The top platform of a small tracked teaching robot ties its two sides together and carries whatever the owner builds on it. Positions are from its centre, x forward and y left, in mm.

- Carries 3 kg, centred at x -17.
- Sits on flanges along both sides, with M3 screws at x ±34 and ±64, y ±64.5.
- Takes a battery holder, 41 x 75, centred at (-6.5, 18), with M3 screws at (-16.7, 0) and (3.7, 36). Its two leads, in 2.7 sleeves, pass down at (-8.5, -21) and (-4.5, -21).
- Seats a micro servo at x ±78.5: opening 13 along x by 24, screws 28 apart along y.
- Offers at least 180 x 130 of flat area, with many fixing points for M3 accessories and ways through for cables.
- Moving tracks stand 163 apart, level with it.
- Indoor use, bare hands; 2,000 a year.

Everything here is a hole in a flat plate, so I keep it flat and laser cut it from 2 mm 5052 aluminium. Two thousand a year with this many holes doesn't call for a die. Tumbling takes off the burrs, and anodising keeps the surface clean in use.

The plate is 202 x 146 mm with 10 mm corners, which leaves 8.5 mm to each track. With 30 N midway between screw lines 129 mm apart, the moment is 30 × 129 / 4 = 970 N mm. Even if only a 100 mm strip works, less its holes, the stress is about 17 MPa.

The frame and holder screws get 3.4 mm holes. The accessory holes, most of which repeat in all four quarters, and the five narrow slots are 3.2 mm wide, the close clearance size for M3. An M3 screw measures up to 2.98 mm, and a laser-cut hole can come out 0.1 mm small, before anodising narrows it a little more. A 3.0 mm hole could then be 0.08 mm too small for the screw, where 3.2 mm still leaves about 0.1 mm of play. One 22 x 5 mm slot passes both battery leads with their sleeves. Two 10 mm holes take other cables, and a notch at each end of the servo openings takes the servo's screws.

The model, in CadQuery:

```python
"""Deck."""

import cadquery as cq

SHEET = 2  # thickness
M3_CLEAR = 3.4
DECK_L = 202
DECK_W = 146
DECK_R = 10
DECK_SCREW_XS, DECK_SCREW_Y = (-64, -34, 34, 64), 64.5
ACCESSORY_HOLE = 3.2  # close clearance for M3, as is SLOT_W
QUARTER_HOLES = [(92, 62.5), (34.5, 35), (34.5, 42.5), (41, 47), (57.5, 47), (65, 42.5), (65, 35), (41, 60), (57.5, 60)]  # in all four quarters
CONTROLLER_HOLES = [(16, -25), (23.5, -18), (31.5, -26), (31.5, 23), (38.5, 23), (52, -18), (60, 23), (65, -26), (-26.5, -26), (-48, -26)]
CORNER_SLOT_AT, CORNER_SLOT_L, SLOT_W = (84, 56), 18, 3.2
SERVO_X, SERVO_WINDOW, SERVO_SCREWS, SERVO_NOTCH = 78.5, (13, 24), 28, 3  # SG90 micro servo
CABLE_HOLE_X, CABLE_HOLE = 59.5, 10
CROSS_SLOT_X, CROSS_SLOT_L = 47, 30
LEAD_SLOT_AT, LEAD_SLOT = (-8.5, -20.5), (22, 5)
HOLDER_AT = (-6.5, 18)
CELL_X = 10.2
HOLDER_SCREWS = [(-CELL_X, -18), (CELL_X, 18)]

quarters = [(a, b) for a in (-1, 1) for b in (-1, 1)]
deck_screws = [(x, s * DECK_SCREW_Y) for x in DECK_SCREW_XS for s in (-1, 1)]
holder_screws = [(HOLDER_AT[0] + x, HOLDER_AT[1] + y) for x, y in HOLDER_SCREWS]
accessory_holes = [(a * x, b * y) for x, y in QUARTER_HOLES for a, b in quarters] + CONTROLLER_HOLES

servo_windows = (
    cq.Workplane("XY")
    .pushPoints([(-SERVO_X, 0), (SERVO_X, 0)])
    .rect(*SERVO_WINDOW)
    .extrude(SHEET)
    .edges("|Z")
    .fillet(0.5)
)

deck = (
    cq.Workplane("XY")
    .rect(DECK_L, DECK_W)
    .extrude(SHEET)
    .edges("|Z")
    .fillet(DECK_R)
    .pushPoints(deck_screws + holder_screws)
    .circle(M3_CLEAR / 2)
    .cutBlind(SHEET)
    .pushPoints(accessory_holes)
    .circle(ACCESSORY_HOLE / 2)
    .cutBlind(SHEET)
)

for a, b in quarters:
    deck = (
        deck.pushPoints([(a * CORNER_SLOT_AT[0], b * CORNER_SLOT_AT[1])])
        .slot2D(CORNER_SLOT_L, SLOT_W, -45 * a * b)
        .cutBlind(SHEET)
    )

deck = (
    deck.cut(servo_windows)
    .pushPoints([(-SERVO_X, 0), (SERVO_X, 0)])
    .slot2D(SERVO_SCREWS + SERVO_NOTCH, SERVO_NOTCH, 90)
    .cutBlind(SHEET)
    .pushPoints([(-CABLE_HOLE_X, 0), (CABLE_HOLE_X, 0)])
    .circle(CABLE_HOLE / 2)
    .cutBlind(SHEET)
    .pushPoints([(CROSS_SLOT_X, 0)])
    .slot2D(CROSS_SLOT_L, SLOT_W, 90)
    .cutBlind(SHEET)
    .pushPoints([LEAD_SLOT_AT])
    .slot2D(*LEAD_SLOT)
    .cutBlind(SHEET)
)

result = deck
```
